- Covers the encoder cable's outlet on top of a servo motor and clamps the cable's anchor.
- z is from the underside of the outlet's base, level with the motor's top face; y runs forward, x across.
- Base: 31.4 mm wide, y −16.3 to 10. Its top is at z 4.6, and rises at 25° from y 0 forward. A 1.2 mm seal on it works at 0.9 mm.
- Four M2.5 screws pass through the base at x ±11.8, y −12 and 3. The front two stand in 5.4 mm sockets with floors at z 4.6.
- A 6 mm cable leaves at 25° from y 0, z 5.05, in a grommet 8.4 mm across.
- Its crimped flange, 12 x 7.6 x 0.8 mm, has its front 5.25 mm along the cable and must not move or turn.
- Eight 1 mm wires rise at y −9.5 and bend forward to the cable.
- Height at most 17. Spray, about 100 °C. 20,000 a year.

The lid presses a seal evenly and holds a cable, so it needs stiffness in a small height. PA6 with 30 % glass is moulded to shape, with the mould parting along the bent seam.

Four feet of 5.2 mm reach down to z 4.6. They take the screws' force and stop the lid 0.9 mm above the base, so tightening cannot crush the seal. The front two drop into the base's sockets and locate the lid.

The roof is 2 mm thick with its top at z 11. Over the rising cable a ramp about 15 mm wide climbs to 14.7, so only the middle is tall.

A slot fits the upper half of the cable's flange with 0.15 mm of play and blocks pull, push and twist. The grommet's seat is 8 mm, which squeezes it by 0.4 mm.

Screw heads bear at z 8.8, in open corners at the rear and counterbores at the front.

The part in FreeCAD (millimetres):

```python
"""Outlet lid."""

import math

import FreeCAD as App
import Part
from FreeCAD import Vector

FRAME = 60
MOULD_DRAFT = 1
CLEAR = {2.5: 2.9, 3: 3.4}
OUTLET_W, OUTLET_REAR, OUTLET_FRONT, OUTLET_R, OUTLET_CORNER = 31.4, -16.3, 10, 2, 2.5
OUTLET_H = 11
BASE_H = 4.6
SEAM_GAP = 0.9
SEAM_ANGLE = 25
SEAM_Z = BASE_H + SEAM_GAP / 2
OUTLET_SCREW_X, OUTLET_SCREW_YS, OUTLET_SCREW_Z, OUTLET_BORE_D = 11.8, (-12, 3), 8.8, 5.4
OUTLET_WALL, LID_T, RAMP_W, RAMP_L = 2.4, 2, 14.8, 7
LID_ROOM_W = 14
LID_BAY_L = 5.8
FOOT_D = 5.2
GROMMET_D = 8.4
GROMMET_SQUEEZE = 0.4
GROMMET_FROM = 5.5
FERRULE_W = 12
FERRULE_H = 7.6
FERRULE_T = 0.8
FERRULE_PLAY = 0.15
CRADLE_Y = 2.4


def outline(corners, z, inset=0):
    """A wire at height z through counterclockwise (x, y, radius) corners, moved inward by inset."""
    points = [Vector(x, y, z) for x, y, _ in corners]
    arcs = []
    for i, (_, _, radius) in enumerate(corners):
        before = (points[i] - points[i - 1]).normalize()
        after = (points[(i + 1) % len(points)] - points[i]).normalize()
        turn = before.cross(after).z
        half = before.getAngle(after) / 2
        corner = points[i] + (after - before) * (inset / turn)
        radius -= math.copysign(inset, inset * turn)
        trim = radius * math.tan(half)
        middle = corner + (after - before).normalize() * (radius / math.cos(half) - radius)
        arcs.append((corner - before * trim, middle, corner + after * trim))
    edges = []
    for i, arc in enumerate(arcs):
        edges.append(Part.Arc(*arc).toShape())
        edges.append(Part.LineSegment(arc[2], arcs[(i + 1) % len(arcs)][0]).toShape())
    return Part.Wire(edges)


def slope(angle, length):
    return length * math.tan(math.radians(angle))


def tapered(corners, z, height, taper):
    """A standing prism with rounded corners that narrows upward by the taper angle."""
    return Part.makeLoft([outline(corners, z), outline(corners, z + height, slope(taper, height))], True, True)


def tapered_block(width, length, z, height, taper):
    """A centred block that narrows away from z by the taper angle."""
    wires = []
    for level, inset in ((z, 0), (z + height, slope(taper, abs(height)))):
        x, y = width / 2 - inset, length / 2 - inset
        wires.append(Part.makePolygon([Vector(-x, -y, level), Vector(x, -y, level), Vector(x, y, level),
                                       Vector(-x, y, level), Vector(-x, -y, level)]))
    return Part.makeLoft(wires, True, True)


OUTLET_SCREWS = [(side * OUTLET_SCREW_X, y) for y in OUTLET_SCREW_YS for side in (-1, 1)]
CABLE_WAY = App.Placement(Vector(0, 0, SEAM_Z), App.Rotation(Vector(1, 0, 0), SEAM_ANGLE - 90))
OUTLET_BAY_Y = sum(OUTLET_SCREW_YS) / 2


def outlet_corners(rim=0):
    side, rear, front = OUTLET_W / 2 + rim, OUTLET_REAR - rim, OUTLET_FRONT + rim
    half = [(side, rear, OUTLET_R + rim), (side, front - OUTLET_CORNER, 1), (side - OUTLET_CORNER, front, 1)]
    return half + [(-x, y, r) for x, y, r in half[::-1]]


def room_corners(width, bay, front=CRADLE_Y):
    """The room in the outlet: a way for the wires, and a bay on each side between the screws."""
    side, wall = width / 2, OUTLET_W / 2 - OUTLET_WALL
    half = [(side, OUTLET_REAR + OUTLET_WALL), (side, OUTLET_BAY_Y - bay / 2), (wall, OUTLET_BAY_Y - bay / 2),
            (wall, OUTLET_BAY_Y + bay / 2), (side, OUTLET_BAY_Y + bay / 2), (side, front)]
    return [(x, y, 1) for x, y in half] + [(-x, y, 1) for x, y in half[::-1]]


def seam_line(off, reach=FRAME / 2):
    """The seam between base and lid from the side, as (y, z): level, then rising with the cable."""
    kink = -off * math.tan(math.radians(SEAM_ANGLE / 2))
    return [(-reach, SEAM_Z + off), (kink, SEAM_Z + off), (reach, SEAM_Z + off + slope(SEAM_ANGLE, reach - kink))]


def across(points, reach):
    """A prism through (y, z) points, from -reach to reach along x."""
    corners = [Vector(-reach, y, z) for y, z in points]
    return Part.Face(Part.makePolygon(corners + corners[:1])).extrude(Vector(2 * reach, 0, 0))


FLANGE_AT = GROMMET_FROM - FERRULE_PLAY - 0.1      # the front of the ferrule's flange, along the cable


def flange_slot(way):
    """The slot for the leaning flange, open toward the seam: upward in the base (way 1), downward in the lid (-1)."""
    front, rear, edge = FLANGE_AT + FERRULE_PLAY, FLANGE_AT - FERRULE_T - FERRULE_PLAY, FERRULE_H / 2 + FERRULE_PLAY
    square, upright = (rear, front)[::way]
    mouth = CABLE_WAY.multVec(Vector(0, -way * edge, square))
    floor = CABLE_WAY.multVec(Vector(0, way * edge, square))
    corner = CABLE_WAY.multVec(Vector(0, way * edge, upright))
    side = [(mouth.y, mouth.z), (floor.y, floor.z), (corner.y, corner.z),
            (corner.y + slope(MOULD_DRAFT, mouth.z - corner.z), mouth.z)]
    room = tapered_block(FERRULE_W + FERRULE_PLAY, FRAME, floor.z, mouth.z - floor.z, -MOULD_DRAFT)
    return across(side, FERRULE_W).common(room)


def make_outlet_lid():
    crest, ceiling = OUTLET_H + slope(SEAM_ANGLE + 3, RAMP_L), OUTLET_H - LID_T
    lid = tapered(outlet_corners(0.2), BASE_H, OUTLET_H - BASE_H, 2 * MOULD_DRAFT)
    # the ramp over the rising cable
    ramp = tapered_block(RAMP_W + 0.4, 2 * OUTLET_FRONT, ceiling, crest - ceiling, 2 * MOULD_DRAFT)
    ramp = ramp.common(across([(0, ceiling), (0, OUTLET_H), (RAMP_L, crest), (OUTLET_FRONT, OUTLET_H + 1.5),
                               (OUTLET_FRONT, ceiling)], RAMP_W))
    lid = lid.fuse(ramp).removeSplitter()
    lid = lid.cut(across([*seam_line(SEAM_GAP / 2), (FRAME / 2, -1), (-FRAME / 2, -1)], FRAME / 2))
    lid = lid.cut(tapered(room_corners(LID_ROOM_W, LID_BAY_L), BASE_H, ceiling - BASE_H, MOULD_DRAFT))
    lid = lid.cut(Part.makeCylinder((GROMMET_D - GROMMET_SQUEEZE) / 2, 2 * OUTLET_FRONT, CABLE_WAY.Base,
                                    CABLE_WAY.Rotation.multVec(Vector(0, 0, 1))))
    lid = lid.cut(flange_slot(-1))
    # four feet carry the screws' force and limit the seal's squeeze; the front two also locate the lid
    foot_h = OUTLET_SCREW_Z - BASE_H
    for x, y in OUTLET_SCREWS:
        lid = lid.fuse(Part.makeCone(FOOT_D / 2, FOOT_D / 2 + slope(MOULD_DRAFT, foot_h), foot_h, Vector(x, y, BASE_H)))
    lid = lid.removeSplitter()
    # the rear screws stand in open corners, the front ones in counterbores
    bore_h = OUTLET_H - OUTLET_SCREW_Z
    for x, y in OUTLET_SCREWS[:2]:
        cx, cy = x + (OUTLET_BORE_D if x > 0 else -OUTLET_BORE_D) / 2, y - OUTLET_BORE_D / 2
        corners = [(cx + i * OUTLET_BORE_D, cy + j * OUTLET_BORE_D, 2) for i, j in ((-1, -1), (1, -1), (1, 1), (-1, 1))]
        lid = lid.cut(tapered(corners, OUTLET_SCREW_Z, bore_h, -2 * MOULD_DRAFT))
    for x, y in OUTLET_SCREWS[2:]:
        lid = lid.cut(Part.makeCone(OUTLET_BORE_D / 2, OUTLET_BORE_D / 2 + slope(2 * MOULD_DRAFT, bore_h), bore_h,
                                    Vector(x, y, OUTLET_SCREW_Z)))
    for x, y in OUTLET_SCREWS:
        lid = lid.cut(Part.makeCone(CLEAR[2.5] / 2 + slope(MOULD_DRAFT, OUTLET_H), CLEAR[2.5] / 2, OUTLET_H,
                                    Vector(x, y, 0)))
    return lid.removeSplitter()


result = make_outlet_lid()
Part.show(result)
```
